Here is the live contact for a multimeter's input, 600 V CAT II and up to 10 A. It accepts the sprung 4 mm pin of a standard shrouded test lead. Datum is the front face of the meter board. The board is 1.6 mm thick, with a plated 3.2 mm hole, and the contact is soldered there before anything else is fitted. An insulating sleeve then slides over it. The sleeve's bore narrows from 5.16 mm at the board to 4.84 mm, and 17.7 mm above the board it steps in to 4.3 mm. Stay below that step, because it keeps fingers off the metal. The contact must stand square on the board while it is soldered. Each instrument has four, which makes 20,000 a year.

The lead's pin has its own spring, so the contact can be a plain tube. I turn it from free-cutting brass bar and plate it with 3 µm of nickel, which keeps the contact surface clean.

The body is 4.8 mm across and 17.5 mm tall, 0.2 mm short of the sleeve's step. A 4 mm bore, 15 mm deep with a drill-point floor, takes the pin, and a 0.2 mm chamfer leads it in. The 0.4 mm wall still has 5.5 mm² of brass: about 0.2 milliohm over the bore's length, so 10 A makes only 0.02 W.

Below, a 3 mm pin goes through the board and stands 1.9 mm out behind for the solder. The shoulder round it, 0.9 mm wide, sits on the board and keeps the contact upright. The part is drilled and parted off, then turned round for the pin.

CAD program (OpenSCAD, mm):

```openscad
// Meter jack.

$fn = 96;

jack_d = 4.8;
jack_l = 17.5;  // the insulating sleeve's front end stands 4.8 beyond the brass
jack_bore = 4;
jack_deep = 15;
jack_pin = 3;
jack_pin_l = 3.5;

r = jack_d / 2;
bore = jack_bore / 2;
pin = jack_pin / 2;
floor_z = jack_l - jack_deep;

// A (radius, z) profile revolved about z.
rotate_extrude()
    polygon([
        [0, -jack_pin_l],
        [pin - 0.3, -jack_pin_l],
        [pin, 0.3 - jack_pin_l],
        [pin, 0],
        [r, 0],
        [r, jack_l],
        [bore + 0.2, jack_l],
        [bore, jack_l - 0.2],
        [bore, floor_z],
        [0, floor_z - 1.2],
    ]);
```
